The magnet body of a power-off brake holds the coil and the springs, and pulls back a steel armature when energised.

z runs from its mounting face toward the armature, in mm.
- Seat: bore 76, 4.5 deep. Three M4 × 20 screws on a 65.6 circle go into threads behind it.
- Armature: 76 across, its face at z 23.65 when the brake is closed.
- Six springs on the same circle, 6.5 in diameter and 16.15 long when closed, push with 527 N in all.
- Three M4 screws from the armature side, also on that circle, hold the brake's outer plate.
- Wound bobbin: bore 34.2, outside 55.4, height 17. At worst 414 ampere-turns. Two leads leave radially, with room for splices.
- A 14.8 shaft turns in the middle.
- Up to 120 °C. 8,000 a year.

The body is a magnetic circuit first, so I use mild steel S235, turned from a slug, milled and zinc plated.

It is 23.5 long, which leaves the 0.15 gap. The coil groove runs from 34 to 56 in diameter, 17.5 deep, over a 6 mm floor. With a 17 mm bore the inner pole has 681 mm². Lifting 527 N takes about 1.2 T there and in the floor, whose ring at the pole has π × 34 × 6 = 641 mm². The air gaps use about 200 of the 414 ampere-turns, and the rest is left for the steel.

Springs, mounting screws and plate screws share the one circle at 30° steps. The spring pockets, 6.8 across and 16 deep, leave 1.4 mm to the groove. Counterbores 11.5 deep sink the mounting heads well below the pole face.

The seated part is turned to 75.84, an easy fit, and the rest to 75.6. An 8 mm pocket beside the groove takes the splices, and a 4.5 mm radial hole leads the wires out.

The part in OpenSCAD (millimetres):

```openscad
// Brake body.

$fn = 96;

LEAD = 0.5;  // chamfer at both ends, and height of the bevel where the seated part ends
PITCH = 0.7;  // M4
CLEARANCE = 4.3;  // M4
DRILL_POINT = 140;
TIE_THREAD = 9;
BRAKE_D = 76;
BRAKE_BORE = 17;
BRAKE_L = 23.5;
BRAKE_CIRCLE = 65.6;
BRAKE_SPIGOT = 8.5;  // the body centres nothing that turns, so it may sit easily
BRAKE_PLAY = 0.16;
BRAKE_RELIEF = 0.2;
BRAKE_GROOVE = [34, 56, 17.5];  // inside, outside, depth
BRAKE_COUNTERBORE = [7.6, 11.5];
BRAKE_LEAD = [75, 11.5, 4.5, 11];  // angle, height, diameter, depth
SPLICE_D = 8;  // the pocket beside the groove in which the leads come down to their hole, and their splices lie
SPRINGS = 6;
SPRING_POCKET = [6.8, 16];

BRAKE_FLOOR = BRAKE_L - BRAKE_GROOVE[2];
spigot = (BRAKE_D - BRAKE_PLAY) / 2;
rim = BRAKE_D / 2 - BRAKE_RELIEF;

eps = 0.01;
round_fn = 288;  // facets of the large diameters


module circle_of(diameter, count, first) {
    for (k = [0 : count - 1])
        rotate([0, 0, first + 360 * k / count])
            translate([diameter / 2, 0, 0])
                children();
}

// A flat-bottomed hole, from z = 0 down.
module pocket(diameter, depth) {
    translate([0, 0, -depth])
        cylinder(d = diameter, h = depth + eps);
}

// What a drill takes out, from z = 0 down.
module drilled(diameter, depth) {
    point = diameter / 2 * tan(90 - DRILL_POINT / 2);
    rotate_extrude()
        polygon([
            [0, eps],
            [diameter / 2, eps],
            [diameter / 2, -depth],
            [0, -depth - point]
        ]);
}

// A blind thread, with two pitches of core hole under it.
module tapped(size, depth) {
    drilled(size - PITCH, depth + 2 * PITCH);
    pocket(size, depth);
}

module blank() {
    bore = BRAKE_BORE / 2;
    rotate_extrude($fn = round_fn)
        polygon([
            [bore + LEAD, 0],
            [spigot - LEAD, 0],
            [spigot, LEAD],
            [spigot, BRAKE_SPIGOT],
            [rim, BRAKE_SPIGOT + LEAD],
            [rim, BRAKE_L - LEAD],
            [rim - LEAD, BRAKE_L],
            [bore + LEAD, BRAKE_L],
            [bore, BRAKE_L - LEAD],
            [bore, LEAD]
        ]);
}

// The groove and the splice pocket share one floor.
module groove() {
    translate([0, 0, BRAKE_FLOOR])
        linear_extrude(height = BRAKE_GROOVE[2] + eps) {
            difference() {
                circle(d = BRAKE_GROOVE[1], $fn = round_fn);
                circle(d = BRAKE_GROOVE[0], $fn = round_fn);
            }
            rotate(BRAKE_LEAD[0])
                translate([BRAKE_GROOVE[1] / 2, 0])
                    circle(d = SPLICE_D);
        }
}

difference() {
    blank();
    groove();

    translate([0, 0, BRAKE_L]) {
        // springs
        circle_of(BRAKE_CIRCLE, SPRINGS, 0)
            pocket(SPRING_POCKET[0], SPRING_POCKET[1]);

        // mounting screws
        circle_of(BRAKE_CIRCLE, 3, 30) {
            pocket(CLEARANCE, BRAKE_L + eps);
            pocket(BRAKE_COUNTERBORE[0], BRAKE_COUNTERBORE[1]);
        }

        // spacers
        circle_of(BRAKE_CIRCLE, 3, 90)
            tapped(4, TIE_THREAD);
    }

    // leads
    rotate([0, 0, BRAKE_LEAD[0]])
        translate([BRAKE_D / 2, 0, BRAKE_LEAD[1]])
            rotate([0, 90, 0])
                drilled(BRAKE_LEAD[2], BRAKE_LEAD[3]);
}
```
